Behind the rear panel of a watering robot sit a strainer and a pump plug that a gardener reaches with bare hands, through an opening 150 mm wide and 150 high that runs out at the panel's lower edge. The part closes this opening against rain and knocks; what lies behind is watertight in itself. Taking the middle of the opening's lower edge as datum, the panel offers two M5 threads at 85 mm to either side and 93 up, for knobs 24 mm across, and 25 covers are needed a year.

Only splashes and knocks have to be kept out, so a flat sheet without a seal is enough. It is laser-cut from 1.9 mm 5052 and powder-coated black.

The cover is 190 wide and 170 high. It laps the panel by 20 at both sides and at the top, where rain runs down, and ends level with the panel's lower edge. The side laps also give the two knob screws their place: the 5.5 mm holes lie in the middle of each lap, 10 from the opening and 10 from the cover's edge. With the knobs out, the whole cover comes away and leaves the opening free for a hand. The corners are rounded to 8, as people handle it.

The part in build123d (millimetres):

```python
"""Service cover. The middle of the opening's lower edge lies at x = 100, y = 462; y is up, and z = 0 is the face that lies on the panel."""

from build123d import *

SIDES = (-1, 1)  # left, right
CUT = Mode.SUBTRACT
GA14 = 1.9
CLEAR = {3: 3.4, 4: 4.5, 5: 5.5, 6: 6.6, 8: 9, 10: 11, 12: 13.5, 16: 16.3, 20: 20.5}  # clearance holes by thread
RETURN_BOTTOM = 462
SERVICE_Y, SERVICE_W, SERVICE_TOP, SERVICE_LAP, SERVICE_KNOB_Z = 100, 150, 612, 20, 555  # the way to the strainer and the pump's frost plug
SERVICE_HOLES = [(SERVICE_Y + s * (SERVICE_W + SERVICE_LAP) / 2, SERVICE_KNOB_Z) for s in SIDES]


def slab(w, h, z0, z1, r=0, at=((0, 0),), on=Plane.XY, mode=Mode.ADD):
    """Extrudes rectangles from z0 to z1 above a plane."""
    with BuildSketch(on.offset(z0)) as outline:
        with Locations(*at):
            RectangleRounded(w, h, r) if r else Rectangle(w, h)
    extrude(outline.sketch, z1 - z0, mode=mode)


def rod(d, z0, z1, at=((0, 0),), on=Plane.XY, mode=Mode.ADD):
    """Extrudes circles from z0 to z1 above a plane."""
    with BuildSketch(on.offset(z0)) as outline:
        with Locations(*at):
            Circle(d / 2)
    extrude(outline.sketch, z1 - z0, mode=mode)


def bore(d, z0, z1, at=((0, 0),), on=Plane.XY):
    rod(d, z0, z1, at, on, CUT)


top = SERVICE_TOP + SERVICE_LAP
with BuildPart() as cover:
    slab(SERVICE_W + 2 * SERVICE_LAP, top - RETURN_BOTTOM, 0, GA14, 8, [(SERVICE_Y, (top + RETURN_BOTTOM) / 2)])
    bore(CLEAR[5], 0, GA14, SERVICE_HOLES)

result = cover.part
```
